Each belt in a robot's arms is tensioned by a wheel on a swing arm. Design the pin that joins wheel to arm; 480 are needed a year.

- Wheel: its hub is 23 mm wide, with a 6802 bearing (15 bore, inner ring about 17.9 across) flush with each face.
- Swing arm: steel, 5 mm thick, with a reamed 10 mm hole. It must clear the wheel's upper face by 0.5 mm.
- The belt pushes sideways with about 500 N, 16 mm below the arm's near face: 8 N m of tipping.
- Room: 7 mm above the arm and 4 mm under the hub.
- The wheel must come off for new bearings while pin and arm stay joined.
- Closed, dry space in a cleanroom robot.

The pin hangs from a thin arm, so the joint matters more than the shank. A 9.98 mm spigot finds the reamed hole, and an M6 screw from above draws a 17.6 mm shoulder against the arm. An M6 head barely spans the 10 mm hole, so a hardened washer, 18 mm across and 1.6 mm thick, must lie under it. The screw has a button head: with the washer it stands 4.9 mm high in the 7 mm of room, where a cap head would stand 7.6 mm. The spigot is 4.5 mm long, 0.5 short of the arm's thickness, so the screw clamps the arm and not the pin's end. With 6.5 kN in the screw, the face opens at 6.5 kN x 2.9 mm = 19 N m, against 8.

The shoulder is 0.5 mm thick, which gives the arm its clearance, and it touches only the bearing's inner ring. Below it the shank is 15 mm for both bearings. A groove takes a standard circlip under the lower one, and the pin ends 2.2 mm below the hub.

C45 bar is turned, parted off, tapped in a jig and nickel-plated.

The model, in OpenSCAD:

```openscad
// Idler pin. Its spigot lies in the arm's reamed hole, and a screw draws its shoulder up: that holds 19 N m of tipping against the belt's 8.

$fn = 96;

JOURNAL_D = 15;
IDLER_W = 23;
IDLER_FOOT = 0.5;
IDLER_NOSE = 2.2;
SWING_T = 5;
PIN_SPIGOT = 10;
PIN_SHOULDER = 17.6;
FIT = 0.02;
LEAD_IN = 0.5;
THREAD_D = 6;
THREAD_PITCH = 1;
THREAD_DEPTH = 16;
END_CHAMFER = 0.3;
eps = 0.01;

SWING_Z = IDLER_W / 2 + IDLER_FOOT;
SWING_TOP = SWING_Z + SWING_T;
IDLER_END = -IDLER_W / 2 - IDLER_NOSE;
CLIP_GROOVE = [-IDLER_W / 2 - 1.1, -IDLER_W / 2];  // for a DIN 471 circlip
CLIP_D = JOURNAL_D - 0.7;
PIN_TOP = SWING_TOP - 0.5;

// The (radius, z) corners of the turned section.
IDLER_PIN = [
    [0, IDLER_END],
    [JOURNAL_D / 2 - END_CHAMFER, IDLER_END],
    [JOURNAL_D / 2, IDLER_END + END_CHAMFER],
    [JOURNAL_D / 2, CLIP_GROOVE[0]],
    [CLIP_D / 2, CLIP_GROOVE[0]],
    [CLIP_D / 2, CLIP_GROOVE[1]],
    [JOURNAL_D / 2, CLIP_GROOVE[1]],
    [JOURNAL_D / 2, IDLER_W / 2],
    [PIN_SHOULDER / 2, IDLER_W / 2],
    [PIN_SHOULDER / 2, SWING_Z],
    [(PIN_SPIGOT - FIT) / 2, SWING_Z],
    [(PIN_SPIGOT - FIT) / 2, PIN_TOP - LEAD_IN],
    [(PIN_SPIGOT - FIT) / 2 - LEAD_IN, PIN_TOP],
    [0, PIN_TOP]
];

// A hole down from z = 0.
module drilled(d, depth) {
    translate([0, 0, -depth])
        cylinder(d = d, h = depth + eps);
}

module tapped(m, pitch, depth) {
    drilled(m, depth);
    drilled(m - pitch, depth + 3 * pitch);
}

difference() {
    rotate_extrude()
        polygon(IDLER_PIN);
    translate([0, 0, PIN_TOP])
        tapped(THREAD_D, THREAD_PITCH, THREAD_DEPTH);
}
```
